Above the opening of a table's book cubby, this panel closes one end of a magazine bin. It fits between two side panels 175 mm apart and fills the 258 mm from the head of the opening to the rim, including 1 mm edge strips at top and bottom. Heights are from the finished lower edge: each side has cam bolts at 43 and 215, whose heads stand 20 mm out from the side's face and take 12 mm cams, and 6 mm dowels that stand out 20 mm at 75 and 183. All of these lie 7.5 mm behind the outer face, which people see and which must stay plain. The joints see about 70 N of pull per bolt when someone leans on the table. Dry rooms; 2,000 a year.

A plain outer face rules out through holes, so the cams go in from the bin side. The bolts lie 7.5 mm behind the outer face, and 15 mm board puts them on its middle plane.

I choose ash-veneered plywood, cut to 175 x 256 mm so that the two strips bring it to 258. Four cam bores, 12 across and 11.5 deep, stand 20 mm from the side edges and leave 3.5 mm of board, the outer veneer included. A 7 mm hole runs in from the edge to each, wide enough to guide the bolt without binding.

The four dowel holes are 6 across and 22 deep. That is 2 more than the dowels need, so the panel's edge seats against the side first.

Bores and outline are routed from one face, and the edge holes are made on a horizontal borer.

CAD program (CadQuery, mm):

```python
"""Bin front."""

import cadquery as cq

WIDTH, BOARD = 205, 15
INNER = WIDTH - 2 * BOARD
FRONT_H = 258
BAND_T = 1
RAIL_H = 10
CAM_BORE, CAM_EDGE = 12, 20
CAM_INSET = 43
CAM_DEPTH = 11.5
BOLT_HOLE = 7
DOWEL_D = 6
DOWEL_L = 30
DOWEL_IN_RAIL = RAIL_H - 1  # elsewhere on the table the same dowel enters a 10 mm rail by 9; one edge-hole depth serves both
DOWEL_STEP = 32  # from each cam toward the middle of its joint
EDGE_DEPTH = DOWEL_L - DOWEL_IN_RAIL + 1
BOTH = (-1, 1)

# The panel lies on z = 0, bored face up, with its two joints along y.
cams = [CAM_INSET, FRONT_H - CAM_INSET]
dowels = [CAM_INSET + DOWEL_STEP, FRONT_H - CAM_INSET - DOWEL_STEP]


def edge_holes(hand, places, diameter, depth):
    """Holes into one end of the panel, at places along its joint."""
    return (
        cq.Workplane("YZ", origin=(hand * INNER / 2, 0, BOARD / 2))
        .pushPoints([(s, 0) for s in places])
        .circle(diameter / 2)
        .extrude(-hand * depth)
    )


result = (
    cq.Workplane("XY", origin=(0, BAND_T, 0))
    .box(INNER, FRONT_H - 2 * BAND_T, BOARD, centered=(True, False, False))
)

cam_bores = (
    cq.Workplane("XY", origin=(0, 0, BOARD))
    .pushPoints([(hand * (INNER / 2 - CAM_EDGE), s) for hand in BOTH for s in cams])
    .circle(CAM_BORE / 2)
    .extrude(-CAM_DEPTH)
)
result = result.cut(cam_bores)

for hand in BOTH:
    result = result.cut(edge_holes(hand, cams, BOLT_HOLE, CAM_EDGE))
    result = result.cut(edge_holes(hand, dowels, DOWEL_D, EDGE_DEPTH))
```
